A sheet-steel valve cabinet, 430 mm wide and 485 mm high, needs a door over its open front with a 1 mm gap all round. Two butt hinges sit on one side wall, 160 mm above and below mid-height, each with two M4 screws 28 mm apart and 12 mm from the middle of the gap. The lock has a 19 mm barrel, 32 mm long behind its head, and a cam 38 mm long, which must catch a keeper that stands 22 mm in from the opposite wall's inner face, 213.5 mm from the centre. The keeper's back, behind which the cam turns, lies 7 mm inside the cabinet's front edge. It gets knocks and splashes in a machine shop, and 60 are made a year.

A flat sheet of this size would flap and offer the hinges no side to screw to. A shallow tray solves both: 1.5 mm DC01, laser-cut, folded up on all four sides and welded at the corners. Folding needs no special tool, which suits 60 a year. Bare DC01 would rust under the splashes, so the door is painted once it is welded.

It matches the cabinet's 430 × 485 mm outline, so the walls line up. The rim is 24 mm deep: with the 1 mm gap and the 7 mm to the keeper's back, that makes the barrel's 32 mm, so the cam turns in just behind the keeper. The hinge screws lie 11.5 mm from its edge, about mid-depth, in four 4.5 mm holes cut before folding.

The lock's 19.3 mm hole is at mid-height, 168 mm from the centre. From there the cam's tip reaches 206 mm. That overlaps the keeper by about 14.5 mm and stays 7.5 mm short of the cabinet's wall.

The model, in OpenSCAD:

```openscad
// Door, lying on its front: the origin is the middle of its outer face, y runs along its height, z points into the cabinet, and the hinges are at -x.

$fn = 96;

T2 = 1.52;
CLEAR_4 = 4.5;
CAB_W = 430;
CAB_H = 485;
DOOR_D = 24;
DOOR_GAP = 1;
HINGE_Z = [-160, 160];
HINGE_HOLES = [[12, -14], [12, 14]];
LOCK_X = 168;
LOCK_D = 19;
eps = 0.01;

module holes(d, depth, places) {
    for (p = places)
        translate([p[0], p[1], -eps])
            cylinder(d = d, h = depth + 2 * eps);
}

// Holes that go in along +x from each place.
module wall_holes(d, depth, places) {
    for (p = places)
        translate(p)
            rotate([0, 90, 0])
                translate([0, 0, -eps])
                    cylinder(d = d, h = depth + 2 * eps);
}

module rectangle_rounded(width, height, r) {
    offset(r = r)
        square([width - 2 * r, height - 2 * r], center = true);
}

module channel(across, height, t, r) {
    difference() {
        translate([0, height]) rectangle_rounded(across, 2 * height, r);
        translate([0, height]) rectangle_rounded(across - 2 * t, 2 * height - 2 * t, r - t);
        translate([-across / 2 - 1, height]) square([across + 2, height + 1]);
    }
}

module walls(across, height, t, r) {
    for (side = [-1, 1])
        translate([side * (across - t) / 2 - t / 2, 2 * r])
            square([t, height - 2 * r]);
}

// A folded box of T2 sheet, inner bend radius one thickness, open toward +z; its corners are welded.
module tray(width, length, height) {
    t = T2;
    r = 2 * T2;
    for (fold = [[0, width, length], [90, length, width]]) {
        across = fold[1];
        along = fold[2];
        rotate([90, 0, fold[0]]) {
            linear_extrude(along - 2 * r, center = true)
                channel(across, height, t, r);
            linear_extrude(along - 2 * (t + 0.1), center = true)
                walls(across, height, t, r);
        }
    }
}

difference() {
    tray(CAB_W, CAB_H, DOOR_D);
    holes(LOCK_D + 0.3, T2, [[LOCK_X, 0]]);
    wall_holes(CLEAR_4, T2, [
        for (y = HINGE_Z, h = HINGE_HOLES)
            [-CAB_W / 2, y + h[1], DOOR_D + DOOR_GAP / 2 - h[0]]
    ]);
}
```
